Grey cast iron is to be turned dry at 150 to 250 m/min with a replaceable lathe insert offering at least three cutting corners. Its holder has a flat seat and two square walls meeting at 55°, for a 9.525 ±0.05 mm inscribed circle and 4.76 ±0.13 mm thickness; a lock pin enters a 3.81 ±0.08 mm cylindrical hole on the circle's centre and pulls with 1,000 N toward the walls' corner, while a 6° seat tilt gives clearance. Each working corner takes 1,350 N down onto its face, may leave a shoulder fillet of at most 0.6 mm, and must keep ridges under 5 µm at 0.1 mm feed; 200,000 inserts are needed a year, and no surface layer may exceed 6 µm.

Two noses on one face are too few, so both faces are flat and alike, giving four corners. Short iron chips need no groove, and the plain 90° edge is strong.

Tungsten carbide with 6% cobalt stays hard at cutting heat. At this volume it is pressed in a die and sintered; only the faces are ground, so that they seat without rocking. A 6 µm AlTiN coat resists wear.

The nose radius is 0.4 mm: ridges are 0.1² / (8 × 0.4) = 3.1 µm, and the fillet stays under the limit. The blunt corners get the same radius to spare the die.

Each bore mouth is a 45° cone, 4.7 mm across and 0.2 mm deep. It guides the pin and ends on a ledge starting at 4.3 mm diameter, so the punch has no feather edge; the ledge's root is blended at 0.1 mm. Both outer rims are honed to 0.03 mm against chipping and flaking.

The part in CadQuery (millimetres):

```python
"""Insert."""

from math import cos, isclose, radians, sin, tan
import cadquery as cq

INSCRIBED_D = 9.525
NOSE_ANGLE = 55
THICKNESS = 4.76
CORNER_R = 0.4  # ISO 1832 corner 04 (0.3 to 0.5), drawn at its nominal size
HONE_R = 0.03  # rounding of the cutting edges
BORE_D = 3.81
LEDGE_D = 4.3
MOUTH_DEPTH = 0.2
MOUTH_ANGLE = 45
MOUTH_BLEND_R = 0.1
HALF_ANGLE = NOSE_ANGLE / 2
NOSE_REACH = INSCRIBED_D / 2 / sin(radians(HALF_ANGLE))
BLUNT_REACH = INSCRIBED_D / 2 / cos(radians(HALF_ANGLE))


def outline():
    """The rounded rhombus, with its noses on the x axis."""
    return (
        cq.Sketch()
        .polygon([(NOSE_REACH, 0), (0, BLUNT_REACH), (-NOSE_REACH, 0), (0, -BLUNT_REACH), (NOSE_REACH, 0)])
        .vertices()
        .fillet(CORNER_R)
    )


def body():
    """The insert before honing, about its centre."""
    part = (
        cq.Workplane("XY", origin=(0, 0, -THICKNESS / 2))
        .placeSketch(outline())
        .extrude(THICKNESS)
        .faces(">Z")
        .workplane(origin=(0, 0, 0))
        .hole(BORE_D)
    )
    top = THICKNESS / 2
    mouth = (
        cq.Workplane("XZ")
        .polyline([
            (0, top - MOUTH_DEPTH),
            (LEDGE_D / 2, top - MOUTH_DEPTH),
            (LEDGE_D / 2 + MOUTH_DEPTH * tan(radians(MOUTH_ANGLE)), top),
            (0, top),
        ])
        .close()
        .revolve(360, (0, 0), (0, 1))
    )
    part = part.cut(mouth).cut(mouth.mirror("XY"))  # the same mouth underneath
    roots = part.edges("%CIRCLE").filter(lambda edge: isclose(edge.radius(), LEDGE_D / 2, rel_tol=1e-6))
    return roots.fillet(MOUTH_BLEND_R)


blank = body()
flats = blank.faces("<Z or >Z").vals()
rims = [edge for flat in flats for edge in flat.outerWire().Edges()]
result = blank.newObject(rims).fillet(HONE_R)
```
